All supply cables of a welding robot plug in at this panel, which closes a 182 x 92 mm opening in a cast face of 220 x 130 mm. From the opening's centre, seen from outside with u to the left and v downward, the face has M4 threads at (±99, ±54) and (0, ±54). The panel carries two heavy-duty housings, each with a 34 x 64 mm body, M4 fixings on 32 x 83 mm and 57 mm over its levers. It also takes an M16 signal socket, an M12 gas fitting and an M30 welding socket whose 4 mm key reaches 17 mm from its centre. A backup battery, 41 x 26 mm, must come out from the front, and its 50 x 46 mm circuit board, with holes on 42 x 38 mm, sits behind it. The battery hangs on a cover 52 mm square, which two M4 screws hold, 42 mm apart in v. Plugs are pulled by hand, in dust and spatter; 300 panels a year.

Everything bolts to this one sheet, so its thickness is set by threads. Steel 4 mm thick gives M4 more than five turns, and no loose nuts are needed behind the two housings or the battery's cover. It is laser cut, tapped, tumbled and zinc plated.

The housings stand side by side, 60 mm apart. Their levers are 57 mm wide, which leaves 3 mm between them. Their fixing screws fall inside the opening, clear of the casting.

The other half holds the round ports and a 44 x 30 mm window for the battery. Four M3 threads round that window take the board's standoffs, so the board sits straight behind the battery and is reached through the same hole. The welding socket's hole has a slot for its key, which keeps the socket from turning when a plug is twisted in. The outline, 212 x 124 mm, stays within the cast face.

The model, in CadQuery:

```python
"""Connector panel. x and y are the brief's u and v; its back, which lies on the cast face, is at z = 0."""

import cadquery as cq

CLEAR = {3: 3.4, 4: 4.5, 5: 5.5, 6: 6.6, 8: 9, 10: 11, 12: 14, 16: 18}  # ISO 273, medium; M12 and M16 are half a millimetre wider


def grid(u, v, at=(0, 0)):
    return [(at[0] + a * u / 2, at[1] + b * v / 2) for a, b in ((1, 1), (-1, 1), (-1, -1), (1, -1))]


PANEL_WIDE = 212
PANEL_HIGH = 124
PANEL_THICK = 4
PANEL_SPOTS = [*grid(198, 108), (0, 54), (0, -54)]
HAN_AT, HAN_WINDOW, HAN_PITCH = [(72, 0), (12, 0)], (35, 65), (32, 83)  # size 10B bulkhead housings, 57 over their levers
ROUND_PORTS = {"Signal socket": ((-77, -26), 16), "Gas port": ((-27, 30), 12), "Welding terminal": ((-40, -26), 30)}
SOCKET_KEY = (17, 4)  # EN 60974-12 panel socket for a 13 pin: reach and width of the key on its insulating shell
HATCH_AT = (-63, 21)
HATCH_WINDOW = (44, 30)
HATCH_SPOTS = [(0, 21), (0, -21)]
BOARD_AT = HATCH_AT
BOARD_PITCH = (42, 38)
HAN_SPOTS = [p for at in HAN_AT for p in grid(*HAN_PITCH, at)]
PANEL_THREADS = HAN_SPOTS + [(HATCH_AT[0] + u, HATCH_AT[1] + v) for u, v in HATCH_SPOTS]  # M4
PANEL_STUDS = grid(*BOARD_PITCH, BOARD_AT)  # M3


def rounded(size, r, spots):
    """Blocks as thick as the panel, with rounded corners."""
    return cq.Workplane("XY").pushPoints(spots).rect(*size).extrude(PANEL_THICK).edges("|Z").fillet(r)


socket_key = cq.Workplane("XY", origin=(*ROUND_PORTS["Welding terminal"][0], 0)).box(
    SOCKET_KEY[0] + 0.4, SOCKET_KEY[1] + 0.4, PANEL_THICK, centered=(False, True, False)
)

piece = (
    rounded((PANEL_WIDE, PANEL_HIGH), 5, [(0, 0)])
    .cut(rounded(HAN_WINDOW, 2, HAN_AT))
    .cut(rounded(HATCH_WINDOW, 2, [HATCH_AT]))
    .cut(socket_key)
    .faces(">Z").workplane(origin=(0, 0, 0))
)
for spot, d in ROUND_PORTS.values():
    piece = piece.pushPoints([spot]).hole(d + 0.4)

# A tapped hole is drawn at its major diameter.
result = (
    piece.pushPoints(PANEL_SPOTS).hole(CLEAR[4])
    .pushPoints(PANEL_THREADS).hole(4)
    .pushPoints(PANEL_STUDS).hole(3)
)
```
